All power, signals and air enter a robot arm at the rear of its foot, through one closure over an opening of about 216 x 88 mm in a casting. From the opening's centre, x to the side and y down, the casting has M6 threads at (±120, ±54) and (0, ±54) mm and an M8 earth thread at (-119, 0). The closure carries a power connector (cut-out 46 x 74, flange 54 wide), a signal connector (28 x 60, flange 36 wide), a battery case (80 x 76, flange 102 wide) and two M14 air fittings. All three units have 6.5 mm flanges and four M4 x 10 screws each, spaced 38 x 86 mm on the power connector, 20 x 72 on the signal connector and 92 x 60 on the battery case. Plugs are pulled by hand and sometimes kicked; dust and splashing water must stay out (IP54). 1,500 a year.

One flat sheet that seals on a gasket is enough, as the casting gives the depth. Laser cutting makes every opening in one pass, and S235 takes threads and kicks better than plastic.

The sheet is 256 x 124 mm, so it laps the opening by 20 mm at the sides and about 18 above and below, which gives the gasket its land. At 4 mm thick, the M4 screws hold on 10 - 6.5 = 3.5 mm, five turns, and end short of the back, where they would cut the gasket.

Width is the tight direction. The power connector stands at x = 83 and the signal connector at 37, with 1 mm between their flanges. The air fittings sit one below the other at x = 7, and the battery case is at -56. The earth screw passes through a 9 mm hole into the casting, so the casting's earth doesn't run through the painted sheet. But the sheet holds a live connector and needs an earth too, and paint and gasket part it from the casting. On paint, the earth screw's washer would give it no sure one, so an 18 mm circle round the earth hole is masked on the front before painting. The 16 mm washer can stray 0.7 mm to a side and still bears wholly on bare steel. The circle is greased against rust when the washer goes on, and again when the lead is fitted.

The model, in build123d:

```python
"""Connector panel."""

import math
from collections import namedtuple
from functools import cache
from build123d import *

X = Vector(1, 0, 0)
Z = Vector(0, 0, 1)
ORIGIN = Vector(0, 0, 0)


def level(z, at=ORIGIN):
    """A face that looks up."""
    return Plane(at + Z * z, X, Z)


def corners(x, y):
    return [(x, y), (-x, y), (-x, -y), (x, -y)]


def oblong(x0, x1, y0, y1, r=0):
    return [(x0, y0, r), (x1, y0, r), (x1, y1, r), (x0, y1, r)]


PITCH = {4: 0.7, 5: 0.8, 6: 1, 8: 1.25, 10: 1.5, 12: 1.75, 16: 2, 20: 2.5}
TAP_DRILL = {4: 3.3, 5: 4.2, 6: 5, 8: 6.8, 10: 8.5, 12: 10.2, 16: 14, 20: 17.5}
CLEARANCE = {4: 4.5, 5: 5.5, 6: 6.6, 8: 9, 10: 11, 12: 13.5, 16: 17.5, 20: 22}
Bolts = namedtuple("Bolts", "plane spots size grip length")  # plane: the joint face, looking toward the heads
PANEL_SIZE, PANEL_SCREWS = (256, 124, 4), corners(120, 54) + [(0, 54), (0, -54)]
UNIT_FLANGE = 6.5  # of the connectors and the battery case; their screws end short of the panel's back
EARTH_AT, EARTH_WASHER = (-119, 0), (8.4, 16, 1.6)  # for the cabinet's earth lead alone; the washer earths the sheet, on an 18 mm circle masked from paint
PANEL_UNITS = {"power": (83, 46, 74), "signal": (37, 28, 60), "battery": (-56, 80, 76)}  # x, width, height of the cut-out
AIR_INLETS, AIR_THREAD = [(7, 4), (7, 29)], 14


def panel_bolts(plane=Plane.XY):
    return Bolts(plane, PANEL_SCREWS, 6, PANEL_SIZE[2], 12)


def earth_bolt(plane=Plane.XY):
    return Bolts(plane, [EARTH_AT], 8, PANEL_SIZE[2] + EARTH_WASHER[2], 16)


def unit_bolts(unit, plane=Plane.XY):
    _, w, h = PANEL_UNITS[unit]
    return Bolts(plane, corners(w / 2 + 6, h / 2 - 8) if unit == "battery" else corners(w / 2 - 4, h / 2 + 6), 4, UNIT_FLANGE, 10)


def unit_at(unit):
    return level(PANEL_SIZE[2], X * PANEL_UNITS[unit][0])


def tap_depth(bolts):
    return math.ceil(bolts.length - bolts.grip + 1.5 * PITCH[bolts.size])


def drill_depth(bolts):
    return tap_depth(bolts) + math.ceil(1.6 * PITCH[bolts.size])


def outline(points, plane=Plane.XY):
    """A closed sketch through (x, y) or (x, y, corner radius)."""
    with BuildSketch(plane) as sketch:
        with BuildLine():
            Polyline([p[:2] for p in points], close=True)
        make_face()
        for x, y, *r in points:
            if r and r[0]:
                fillet(sketch.vertices().sort_by_distance((x, y, 0))[0], r[0])
    return sketch.sketch


def discs(plane, spots, d):
    with BuildSketch(plane) as sketch:
        with Locations(*spots):
            Circle(d / 2)
    return sketch.sketch


def slab(points, plane, z0, z1, mode=Mode.ADD, taper=0):
    extrude(outline(points, plane.offset(z0)), abs(z1 - z0), dir=plane.z_dir * math.copysign(1, z1 - z0), taper=taper, mode=mode)


def rods(plane, d, z0, z1, spots=((0, 0),), mode=Mode.ADD):
    extrude(discs(plane.offset(z0), spots, d), z1 - z0, dir=plane.z_dir, mode=mode)


def bore(plane, d, z0, z1, spots=((0, 0),)):
    rods(plane, d, z0, z1, spots, Mode.SUBTRACT)


def turned(profile, plane=Plane.XY, mode=Mode.ADD, arc=360):
    """A profile (r, z) revolved about the plane's normal."""
    revolve(outline(profile, Plane(plane.origin, plane.x_dir, -plane.y_dir)), Axis(plane.origin, plane.z_dir), arc, mode=mode)


@cache
def hole_shape(*stages):
    """A stepped hole: (diameter, from z, to z) for each stage, z rising."""
    with BuildPart(mode=Mode.PRIVATE) as hole:
        turned([(0, stages[0][1]), *((d / 2, z) for d, *ends in stages for z in ends), (0, stages[-1][2])])
    return hole.part.solid()


def places(bolts, z=0):
    return [bolts.plane.location * Pos(x, y, z) for x, y in bolts.spots]


def tapped(*patterns):
    add([hole_shape((TAP_DRILL[b.size], -drill_depth(b), -tap_depth(b)), (b.size, -tap_depth(b), 0)).moved(at) for b in patterns for at in places(b)], mode=Mode.SUBTRACT)


def cleared(b, counterbore=0, over=20):
    stages = [(CLEARANCE[b.size], 0, b.grip)] + [(counterbore, b.grip, b.grip + over)] * bool(counterbore)
    add([hole_shape(*stages).moved(at) for at in places(b)], mode=Mode.SUBTRACT)


@cache
def make_connector_panel():
    w, h, t = PANEL_SIZE
    with BuildPart() as panel:
        slab(oblong(-w / 2, w / 2, -h / 2, h / 2, 5), Plane.XY, 0, t)
        cleared(panel_bolts())
        cleared(earth_bolt())
        bore(Plane.XY, AIR_THREAD + 0.5, 0, t, AIR_INLETS)
        for unit, (x, wide, high) in PANEL_UNITS.items():
            slab(oblong(x - wide / 2, x + wide / 2, -high / 2, high / 2, 2), Plane.XY, 0, t, Mode.SUBTRACT)
            tapped(unit_bolts(unit, unit_at(unit)))
    return panel.part


result = make_connector_panel()
```
